This block holds the screw bearings of an electric press cylinder and closes its barrel. Zero is the face against the motor plate; positive runs toward the barrel.

- Plate: bored 105 mm.
- Barrel: 110 mm square, starts at 40, socket 106 x 12.5, O-ring 102 x 2.5.
- Bearing outer rings: 80 mm across, from -2.25 to 31.75. Turning parts up to 75 mm across reach 39.5; a 45 mm sleeve runs on to 51.5.
- Retainer behind the rings: eight M6 screws on a 91 mm circle, taking 34.3 kN rearward.
- Four M10 bolts on an 89 mm square, heads 16 x 30, which must not stand out past zero.
- Snap-in buffer: seat at 47, foot 75.9 x 5, barb 77.5.
- M6 grease nipple underneath, feeding the rings at 14.75.
- Breather disc, 10 x 4, on top, leading into the barrel.

It runs up to 30 K warm. Yearly need: 400.

Steel C45 keeps the bearing seat tight. An aluminium seat of 80 mm would open 0.026 mm more than the rings at 30 K. Steel also gives the M6 threads good hold, as each screw must clamp more than 34.3 / 8 = 4.3 kN.

The block is turned, with bearing seat, pilot and joint face in one chucking so that they run true to each other. Square and holes are milled afterwards.

The rings stop against a shoulder bored 76 mm, clear of the turning parts. Beyond it a 45.6 mm bore surrounds the sleeve with a 0.3 mm gap, through which spent grease can leave.

Counterbores 32 mm deep sink the bolt heads by 2 mm and leave an 8 mm floor to pull on. The retainer's threads are tapped 17 mm deep, with 2.5 mm of wall toward the bearing seat.

The breather's hole meets a 4 mm passage, 46 mm from the axis, that runs outside the bearing seat into the barrel.

The model, in CadQuery:

```python
"""Rear block."""

import math
import cadquery as cq

EDGE = 0.5
LEAD_IN = 1  # chamfer where one piece enters another
SLIP = 0.06  # play of a pilot, taken off the shaft
DRILL_POINT = 118
PITCH = {3: 0.5, 4: 0.7, 5: 0.8, 6: 1, 8: 1.25, 10: 1.5}  # coarse threads
CLEAR = {3: 3.4, 4: 4.5, 5: 5.5, 6: 6.6, 8: 9, 10: 11}  # clearance holes
BODY, BODY_R = 110, 10
REAR_L = 40
TIE_PITCH, TIE_M = 89, 10  # ISO 15552 size 100: four M10 on an 89 square
TIE_CBORE = 16.5
TIE_CBORE_L = 32
SPIGOT_D, SPIGOT_L = 106, 12  # each block's register in the barrel
ORING_ID = 102
ORING_GROOVE_W = 3.4
ORING_AT = 4
BREATHER_D, BREATHER_H = 10, 4
REAR_BREATHER_AT = 25
AIR_D, AIR_L, PASSAGE_D, AIR_R = 5, 10.5, 4, 46  # passages from the breathers into the barrel
GREASE_ANGLE = 270  # all grease points lie underneath, clear of the motor
GREASE_TAP_L, GREASE_DRILL_L, GREASE_WAY_D = 7.5, 10, 3  # in the rear block
GREASE_NIPPLE_D = 6  # thread, major diameter
REAR_STOP_D = 76
STOP_SEAT_L = 5
BARB = 0.8
BARB_GROOVE_W = 2.5
BEARING_D = 80
BEARING_T = 22.75
CUP_W = 15
PILOT_D, PILOT_L = 105, 6  # the rear block's register in the motor plate
BEARING_AT = -10  # back of the rear cone, from the rear block's face
CUP_RING_L = 4
CAGE_ROOM_D, CONE_GAP = 76, 1  # round cage and cone, inside the shoulders that clamp the cups
SEAL_ID = 45
GAP_SEAL_D = SEAL_ID + 0.6  # round the front spacer: spent grease leaves here, into the barrel
RETAINER_PCD = 91
RETAINER_SCREWS = 8
RETAINER_M = 6
RETAINER_TAP_L, RETAINER_DRILL_L = 17, 20
X_BEARINGS = BEARING_AT + BEARING_T + CUP_RING_L / 2
CUPS_TO = X_BEARINGS + CUP_RING_L / 2 + CUP_W
CAGE_ROOM_L = BEARING_T - CUP_W + CONE_GAP
CAGE_ROOM_TO = CUPS_TO + CAGE_ROOM_L
REAR_SEAT_AT = REAR_L + SPIGOT_L - STOP_SEAT_L


def polar(r, angle):
    return r * math.cos(math.radians(angle)), r * math.sin(math.radians(angle))


RETAINER_HOLES = [polar(RETAINER_PCD / 2, 360 * (k + 0.5) / RETAINER_SCREWS) for k in range(RETAINER_SCREWS)]


def turned(*corners):
    """A turned shape, from its corners (diameter, z)."""
    return (
        cq.Workplane("XZ")
        .polyline([(d / 2, z) for d, z in corners])
        .close()
        .revolve(360, (0, 0, 0), (0, 1, 0))
    )


def drilled(d, depth):
    """A blind hole with the drill's point, up from the origin."""
    point = d / 2 / math.tan(math.radians(DRILL_POINT / 2))
    return turned((0, 0), (d, 0), (d, depth), (0, depth + point))


def tapped(m, depth, drill_depth):
    thread = cq.Workplane("XY").circle(m / 2).extrude(depth)
    return drilled(m - PITCH[m], drill_depth).union(thread)


def radial(hole, angle, r, z):
    """The hole started r out from the axis, running inward."""
    return (
        hole.rotate((0, 0, 0), (0, 1, 0), -90)
        .translate((r, 0, z))
        .rotate((0, 0, 0), (0, 0, 1), angle)
    )


end = REAR_L + SPIGOT_L

body = (
    cq.Workplane("XY")
    .rect(BODY, BODY)
    .extrude(REAR_L)
    .edges("|Z")
    .fillet(BODY_R)
    .faces("<Z")
    .workplane()
    .rect(TIE_PITCH, TIE_PITCH, forConstruction=True)
    .vertices()
    .cboreHole(CLEAR[TIE_M], TIE_CBORE, TIE_CBORE_L)
)
pilot = (
    cq.Workplane("XY")
    .circle((PILOT_D - SLIP) / 2)
    .extrude(-PILOT_L)
    .faces("<Z")
    .chamfer(LEAD_IN)
)
spigot = (
    cq.Workplane("XY", origin=(0, 0, REAR_L))
    .circle((SPIGOT_D - SLIP) / 2)
    .extrude(SPIGOT_L)
    .faces(">Z")
    .chamfer(LEAD_IN)
)
oring_groove = (
    cq.Workplane("XY", origin=(0, 0, REAR_L + ORING_AT))
    .circle(SPIGOT_D / 2 + 1)
    .circle(ORING_ID / 2)
    .extrude(ORING_GROOVE_W)
)
bore = turned(
    (0, -PILOT_L),
    (BEARING_D + 2 * EDGE, -PILOT_L),
    (BEARING_D, -PILOT_L + EDGE),
    (BEARING_D, CUPS_TO),
    (CAGE_ROOM_D, CUPS_TO),
    (CAGE_ROOM_D, CAGE_ROOM_TO),
    (GAP_SEAL_D, CAGE_ROOM_TO),
    (GAP_SEAL_D, REAR_SEAT_AT - EDGE),
    (GAP_SEAL_D + 2 * EDGE, REAR_SEAT_AT),
    (REAR_STOP_D + 2 * BARB, REAR_SEAT_AT),
    (REAR_STOP_D + 2 * BARB, REAR_SEAT_AT + BARB_GROOVE_W),
    (REAR_STOP_D, REAR_SEAT_AT + BARB_GROOVE_W),
    (REAR_STOP_D, end - EDGE),
    (REAR_STOP_D + 2 * EDGE, end),
    (0, end),
)
block = body.union(pilot).union(spigot.cut(oring_groove)).cut(bore)

retainer_hole = tapped(RETAINER_M, RETAINER_TAP_L, RETAINER_DRILL_L)
for x, y in RETAINER_HOLES:
    block = block.cut(retainer_hole.translate((x, y, -PILOT_L)))

breather = drilled(AIR_D, AIR_L).union(cq.Workplane("XY").circle(BREATHER_D / 2).extrude(BREATHER_H))
block = block.cut(radial(breather, 90, BODY / 2, REAR_BREATHER_AT))

passage = drilled(PASSAGE_D, end - REAR_BREATHER_AT).rotate((0, 0, 0), (1, 0, 0), 180)
block = block.cut(passage.translate((0, AIR_R, end)))

grease_way = cq.Workplane("XY").circle(GREASE_WAY_D / 2).extrude((BODY - BEARING_D) / 2 + 1)
grease = tapped(GREASE_NIPPLE_D, GREASE_TAP_L, GREASE_DRILL_L).union(grease_way)
block = block.cut(radial(grease, GREASE_ANGLE, BODY / 2, X_BEARINGS))

result = block
```
